- Opens a jack's lowering valve: half a turn of a rod must push a 7 mm ball 0.7 mm off its seat. However hard the rod is turned, the thread must never jam.
- Datum: the valve block's top face.
- Block, going down: bore 14 mm to 8 mm deep, to be sealed; M12 thread from 9 to 22 mm; ball's top at 28.5 mm, reached through a 5 mm throat that must also pass the oil.
- Rod: 10 mm in diameter, its lower end 49 mm above the face when shut.
- Two 5 mm pins, 40 mm long, act as stops against a tube whose surface is 23.3 mm from the axis. One also takes a return spring's hook, 44 mm above the face. The spring coils round this part, 21 mm inside.
- Ball load: 250 N. Mineral oil. 1,500 a year.

M12 x 1.75 gives 0.87 mm in half a turn. With the tip set 0.12 mm off the shut ball, that leaves 0.75 mm of lift.

The part is turned from C45 bar and zinc plated, with tip, thread and seal land cut in one chucking so that they run true. The 3 mm tip carries 250 / 7.1 = 35 MPa and leaves 12.6 mm² of the throat for oil.

The shoulder above the thread stays 1 mm off the floor of the seal bore when fully open, so it cannot tighten like a bolt. The two pins do the stopping. Their holes are 76 degrees apart round the axis, so that one meets the tube when shut and the other half a turn later.

The pins thereby fix the angle at which the part rests, but its height there depends on where both threads start. Left to chance, the tip may rest up to 1.75 mm off the ball, and beyond 0.87 mm half a turn doesn't open the valve at all. Both threads must therefore be timed, the two together true within 10 degrees, which is 0.05 mm of height and keeps the lift between 0.7 and 0.8 mm.

On this part the cross holes are drilled in the same chucking as the thread and indexed from its start, so that a crest stands 7 mm below the shoulder in line with the lower pin's long end. The block's designer is asked to mill the block's thread from a fixed start, with a groove 13.125 mm below the top face at the bearing where that pin rests when shut: 38 degrees clockwise, seen from above, from the line to the tube's axis.

The holes look the same from either end, so the part is first screwed in until its top stands 66.9 mm above the block, with the lower hole on that bearing. Only then are the pins driven. Half a turn out would show as 0.9 mm of height.

A 13.9 mm land carries the O-ring, in a groove 10.7 mm in diameter. Above the block the head is 18 mm, clear inside the spring's coils, with an 18 mm deep socket for the rod.

CAD program (FreeCAD, mm):

```python
"""Release needle. Its shoulder, at z = 0, is 6.1 mm below the block's top face when shut. It stays off the gland's floor, so the thread is never drawn tight. One cross pin stops it each way."""

import FreeCAD as App
import Part
from FreeCAD import Vector
from math import acos, asin, atan2, degrees, hypot

PLAY = 0.1
RELEASE_X = -66
RELEASE_Y = 46
RELEASE_GLAND_D = 14
TANK_D = 114.3
CORD_GROOVE = 2.7  # width for an O-ring of 2
RELEASE_TURN = 180
NEEDLE_D = 12
# The thread is drawn plain; it is cut with a crest at z = -7 on the -y side, where the rest pin's long end stands out
NEEDLE_TIP, NEEDLE_REACH, NEEDLE_THREAD, NEEDLE_RELIEF, NEEDLE_GROOVE, NEEDLE_GROOVE_Z = 3, 22.25, (-11, -3), 9.3, 10.7, 1.5
NEEDLE_HEAD, NEEDLE_HEAD_Z, NEEDLE_TOP, NEEDLE_SOCKET, ROD_PIN, ROD_PIN_L = 18, 8, 73, 18, 5, 40
REST_PIN_Z = 50
ROD_D = 10
RELEASE_R, TANK_AZIMUTH = hypot(RELEASE_X, RELEASE_Y), degrees(atan2(-RELEASE_Y, -RELEASE_X)) % 360
PIN_CORNER = hypot(ROD_PIN_L - NEEDLE_HEAD / 2, ROD_PIN / 2)
PIN_AZIMUTH = TANK_AZIMUTH - degrees(acos((RELEASE_R**2 + PIN_CORNER**2 - TANK_D**2 / 4) / (2 * RELEASE_R * PIN_CORNER)) + asin(ROD_PIN / 2 / PIN_CORNER))
STOP_AZIMUTH = 2 * TANK_AZIMUTH - PIN_AZIMUTH + RELEASE_TURN  # the rod's pin meets the reservoir when the valve is wide open


def cross_hole(d, z, turn=0):
    """A pin through the axis, to be cut away."""
    pin = Part.makeCylinder(d / 2, 200, Vector(0, -100, z), Vector(0, 1, 0))
    pin.rotate(Vector(0, 0, 0), Vector(0, 0, 1), turn)
    return pin


land = RELEASE_GLAND_D - PLAY
profile = [
    (0, -NEEDLE_REACH),
    (NEEDLE_TIP / 2, -NEEDLE_REACH),
    (NEEDLE_TIP / 2, NEEDLE_THREAD[0]),
    (NEEDLE_D / 2 - 1, NEEDLE_THREAD[0]),
    (NEEDLE_D / 2, NEEDLE_THREAD[0] + 1),
    (NEEDLE_D / 2, NEEDLE_THREAD[1]),
    (NEEDLE_RELIEF / 2, NEEDLE_THREAD[1]),
    (NEEDLE_RELIEF / 2, 0),
    (land / 2, 0),
    (land / 2, NEEDLE_GROOVE_Z),
    (NEEDLE_GROOVE / 2, NEEDLE_GROOVE_Z),
    (NEEDLE_GROOVE / 2, NEEDLE_GROOVE_Z + CORD_GROOVE),
    (land / 2, NEEDLE_GROOVE_Z + CORD_GROOVE),
    (land / 2, NEEDLE_HEAD_Z),
    (NEEDLE_HEAD / 2, NEEDLE_HEAD_Z),
    (NEEDLE_HEAD / 2, NEEDLE_TOP - 0.5),
    (NEEDLE_HEAD / 2 - 0.5, NEEDLE_TOP),
    (0, NEEDLE_TOP),
]

outline = Part.makePolygon([Vector(x, 0, z) for x, z in profile + profile[:1]])
needle = Part.Face(outline).revolve(Vector(0, 0, 0), Vector(0, 0, 1), 360)
socket = Part.makeCylinder((ROD_D + 0.2) / 2, NEEDLE_SOCKET, Vector(0, 0, NEEDLE_TOP - NEEDLE_SOCKET))

result = (
    needle.cut(socket)
    .cut(cross_hole(ROD_PIN, REST_PIN_Z))
    .cut(cross_hole(ROD_PIN, NEEDLE_TOP - NEEDLE_SOCKET / 2, STOP_AZIMUTH - PIN_AZIMUTH))
)
Part.show(result)
```
